Job: the floor of a scanner slot at the front of a robot's base. It closes the top of a removable skirt and holds the skirt in place.

Measure from the robot's centre, with the slot's floor as zero height. The skirt is ABS. Inside, it is 433 mm wide, reaches 290 ahead and has corner radii of 47. The slot ends at a neck 58.5 ahead, which you also close, up to a band 28 above the floor. A scanner with a body 56 square stands 226 ahead. It stays behind when the skirt slides off forwards, and so does a cover 57 wide that fills the floor and the neck behind it. A camera recess 116 wide takes everything beyond 264 ahead at your underside. Two M4 stand-offs, 180 to each side and 200 ahead, end 3 below the slot's floor.

Nothing may rise into the scanner's view. The load is the skirt's weight, about 1 kg, shared with clips lower down. We build 200 a year.

A flat floor with one upstand is a sheet job: 3 mm ABS, cut with a router and bent hot over a form, with no mould. A laser would melt the edges and give off poisonous fumes. ABS can be solvent-welded into the skirt, so the outline is only 0.1 mm smaller than the skirt's inside.

The bend at the neck has a 3 mm inside radius, and the upstand ends 0.5 mm below the band. A 58 mm slot clears the scanner by 1 mm a side. It runs back through the upstand as well; without that opening the skirt could not slide off past the scanner.

The two screw holes are countersunk to 9 mm, so the heads lie flush under the scanner's view.

The weak place is the strip between the scanner's slot and the camera recess, only about 9 mm wide. The piece must be handled with care until it is welded into the skirt.

CAD program (build123d, mm):

```python
"""Front skirt top. Ahead is -y; z = 0 is the sheet's underside, 3 below the slot's floor."""

import math
from build123d import *

SIDES = (1, -1)
CLEAR = {3: 3.4, 4: 4.5, 5: 5.5, 6: 6.6, 8: 9}  # ISO 273 clearance holes
WALL, GAP = 3, 1
CORNER_R = 50
EDGE_R = 4
SLOT_Z = 223
BAND_Z = 251
SKIRT_NOSE, SKIRT_X = 293, 219.5
NECK_Y = 58.5
SKIRT_SCREW = (180, -200)
SUNK_D = 9
NOTCH_W = 116
NOTCH_Z = 196
NOTCH_SLOPE = 40
LIDAR_Y, LIDAR_HOLE = 226, 58
PLATE = 6
FLOOR_Z, BRIDGE_Z, TOP_Z, DECK_Z = 48, 96, 206, BAND_Z + WALL + GAP  # undersides
BOND = 0.1
FLOOR_TOP, BRIDGE_TOP, PILLAR_Z, DECK_TOP = (z + PLATE for z in (FLOOR_Z, BRIDGE_Z, TOP_Z, DECK_Z))
PILLAR_H = DECK_Z - PILLAR_Z


def bent_section(points, thick, radius):
    """A bent sheet seen along its bends. The points follow one face; the metal lies to their left."""
    face = [Vector(point) for point in points]
    ways = [(b - a).normalized() for a, b in zip(face, face[1:])]
    turns = list(zip([ways[0], *ways], [*ways, ways[-1]]))
    back = [point + Vector(0, 0, thick).cross(a + b) / (1 + a.dot(b)) for point, (a, b) in zip(face, turns)]
    with BuildSketch() as section:
        Polygon(*face, *back[::-1], align=None)
        for near, far, (a, b) in list(zip(face, back, turns))[1:-1]:
            inner, outer = (far, near) if a.cross(b).Z > 0 else (near, far)
            fillet(section.vertices().sort_by_distance(inner)[0], radius)
            fillet(section.vertices().sort_by_distance(outer)[0], radius + thick)
    return section.sketch


def tan(angle):
    return math.tan(math.radians(angle))


def lidar_slot():
    """It runs out through the neck, so that a skirt slides off past its lidar."""
    with BuildSketch() as slot:
        with Locations((0, -LIDAR_Y - LIDAR_HOLE / 2)):
            RectangleRounded(LIDAR_HOLE, LIDAR_Y, EDGE_R, align=(Align.CENTER, Align.MIN))
    return slot.sketch


SKIRT_SCREWS = [(side * SKIRT_SCREW[0], SKIRT_SCREW[1]) for side in SIDES]
NECK_TOP = BAND_Z - GAP / 2


def slot_floor(half, nose, screws):
    """A sheet that floors the scanner slot, and is bent up at its neck."""
    neck = WALL - NECK_Y
    with BuildPart() as floor:
        extrude(Plane.YZ * bent_section([(nose, 0), (neck, 0), (neck, NECK_TOP - SLOT_Z + WALL)], WALL, WALL), amount=half, both=True)
        with Locations(*[(x, y, WALL) for x, y in screws]):
            CounterSinkHole(CLEAR[4] / 2, SUNK_D / 2, WALL, 90)
    return floor.part


def make_rear_skirt_top():  # solvent-welded flush into the skirt
    with BuildPart() as top:
        add(slot_floor(SKIRT_X - WALL - BOND, WALL + BOND - SKIRT_NOSE, SKIRT_SCREWS))
        fillet(top.edges().filter_by(Axis.Z).group_by(Axis.Y)[0], CORNER_R - WALL - BOND)
        extrude(lidar_slot(), amount=PILLAR_H, mode=Mode.SUBTRACT)
    return top.part


with BuildPart() as top:
    add(make_rear_skirt_top())
    with Locations((0, (SLOT_Z - WALL - NOTCH_Z) / tan(NOTCH_SLOPE) - SKIRT_NOSE)):
        Box(NOTCH_W, NOTCH_W, WALL, align=(Align.CENTER, Align.MAX, Align.MIN), mode=Mode.SUBTRACT)

result = top.part
```
